Two air brakes, one at each end of a tilting table, share one supply. A rigid pipe along the rear of the base joins them; 50 are needed a year.

Datum: the mill's table, the base's rear face and the middle of its length.
- Unions: cutting-ring type for 6 mm tube, opening downward, with sockets 10 mm deep. Both are 635 mm from the middle and 28 mm behind the face. The right one's mouth is 314.7 mm high, the left one's 246.7.
- Between 431 mm left and right the pipe lies against the face, its centre 49 mm high, under clips and a guard.
- Toe-clamp pockets, 488 to 564 mm from the middle and up to 56 mm high, stay free.
- On the left a lug stands out from the face, 606 to 668 mm from the middle. Its top slopes from 155 mm high at the face to 72 mm high, 128 mm behind it.
- The cradle sweeps a 317 mm radius round an axis 393.7 mm high, up to 461 mm from the middle.
- Air: 6.9 bar, 8.3 at most.
- Chips and flood coolant hit the exposed ends.

A straight pipe between the unions would cross the cradle's sweep. So it goes down, along the foot of the base and up again. The top of the low run is 393.7 - 52 = 342 mm under the tilt axis, outside the 317 mm sweep.

From each union the pipe drops straight to 176 mm height, then slants inward to the run. The slant passes about 15 mm above the clamp pocket's corner and, on the left, about 9 mm from the lug; a drop all the way down would have hit the lug and led the run across the pocket. The ends differ in height with their unions, and each goes 10 mm into its socket.

Four bends, two of about 56° and two of 34°, share one 20 mm radius, so the bender needs one tool. The pipe is a single piece, about 1,575 mm long, with no joint under the guard.

I choose 304 tube, 6 × 1 mm, against chips and coolant. At 8.3 bar its wall carries only 0.83 × 4 / 2 = 1.7 MPa; the thickness is there for the cutting rings to bite into.

CAD program (build123d, mm):

```python
"""Brake pipe. y = 0 is the middle of the base's width, 167 in front of its rear face."""

from build123d import *

AXIS_Z = 393.7
HALF_W = 167  # half the width of base, housings and cradle, and the radius of the housings' tops
CRADLE_X = 461
PORT_U, PORT_OFFSET = 174, 55  # air port into the gallery round the brake cylinder
PIPE_D, PIPE_WALL, PIPE_R, PIPE_OUT, PIPE_KNEE_Z = 6, 1, 20, 28, 176  # joins the two tilt brakes
PIPE_RUN, PIPE_SOCKET = (445, HALF_W + PIPE_D / 2, 49), 10  # the corner between slant and low run; the pipe's depth in a union
UNION_REACH = 24
EXHAUST_LENGTH = 68
FRONT = (0, -1, 0)
REAR = (0, 1, 0)
RIGHT = (1, 0, 0)
LEFT = (-1, 0, 0)


def spot(x, y, z, out, across=None):
    return Location(Plane((x, y, z), x_dir=across or (REAR if out[0] else RIGHT), z_dir=out))


def rear(x, z, out=0):
    return spot(x, HALF_W + out, z, REAR, LEFT)


LINK_PORTS = [rear(side * (CRADLE_X + PORT_U), AXIS_Z - PORT_OFFSET) for side in (1, -1)]
UNION_MOUTHS = [port * spot(0, -UNION_REACH, PIPE_OUT, FRONT) for port in LINK_PORTS]


def pipe_corners():
    """From the right union down, along the foot of the base, and up to the left union, which hangs 68 lower, on an exhaust valve."""
    (x, y, z), (run_x, run_y, run_z) = UNION_MOUTHS[0].position, PIPE_RUN
    return [(x, y, z + PIPE_SOCKET), (x, y, PIPE_KNEE_Z), (run_x, run_y, run_z), (-run_x, run_y, run_z), (-x, y, PIPE_KNEE_Z),
            (-x, y, z - EXHAUST_LENGTH + PIPE_SOCKET)]


with BuildPart() as pipe:
    with BuildLine():
        FilletPolyline(*pipe_corners(), radius=PIPE_R)
    with BuildSketch(Plane(pipe_corners()[0])):
        Circle(PIPE_D / 2)
        Circle(PIPE_D / 2 - PIPE_WALL, mode=Mode.SUBTRACT)
    sweep()

result = pipe.part
```
